Customers put a small computer and their own electronics into our robot's enclosure. They need a plate to mount them on.

It stands on four spacers with M4 threads, on a rectangle of 224 × 120 mm, 12 mm above their bosses. The computer is 117 × 112 mm, weighs 0.55 kg and is fixed from below through the 75 × 75 VESA pattern with M4 screws, centred on the plate. It gives off 25 W. Beside it there should be places to tie down up to 1 kg of other devices of unknown size, without drilling.

The enclosure leaves 260 × 350 mm. Count on 3 g from rough ground. The inside is dry to damp. Make 300 a year.

Flat sheet is enough here: the spacers give the height, so there is nothing to bend. It is laser-cut from 2 mm aluminium 5052, which needs no coating in this air and spreads some of the computer's heat.

The plate is 240 × 150, which puts its edges 8 mm beyond the spacer holes' centres along its length and 15 across. All eight fixing holes are 4.5 mm for M4.

Since the devices are unknown, I cut twelve 34 × 5 slots, six on each side, for cable ties or straps. They start 68 mm from the middle, outside the computer's 58.5.

A 50 × 110 window opens the computer's underside to the air. It leaves two strips, 40 mm of width in all. With 1.55 kg at 3 g in the middle: 46 N × 224 / 4 / 26.7 = 96 MPa, half of yield.

The model, in OpenSCAD:

```openscad
// Equipment tray.

$fn = 96;

CLEAR_M4 = 4.5;  // ISO 273 clearance hole
SHEET = 2;
SPACERS = [224, 120];
EQUIPMENT_TRAY = [240, 150];
VESA = 75;

eps = 0.01;

module rectangle_rounded(size, r) {
    offset(r = r)
        square([size[0] - 2 * r, size[1] - 2 * r], center = true);
}

module slot(length, width) {
    hull()
        for (side = [-1, 1])
            translate([side * (length - width) / 2, 0])
                circle(d = width);
}

// Children on a centred grid of count[0] x count[1] places
module grid(spacing, count) {
    for (i = [0 : count[0] - 1], j = [0 : count[1] - 1])
        translate([(i - (count[0] - 1) / 2) * spacing[0],
                   (j - (count[1] - 1) / 2) * spacing[1]])
            children();
}

module tray() {
    difference() {
        linear_extrude(height = SHEET)
            rectangle_rounded(EQUIPMENT_TRAY, 8);

        translate([0, 0, -eps])
            linear_extrude(height = SHEET + 2 * eps) {
                grid(SPACERS, [2, 2])
                    circle(d = CLEAR_M4);
                grid([VESA, VESA], [2, 2])
                    circle(d = CLEAR_M4);
                rectangle_rounded([50, 110], 8);
                grid([170, 20], [2, 6])
                    slot(34, 5);
            }
    }
}

tray();
```
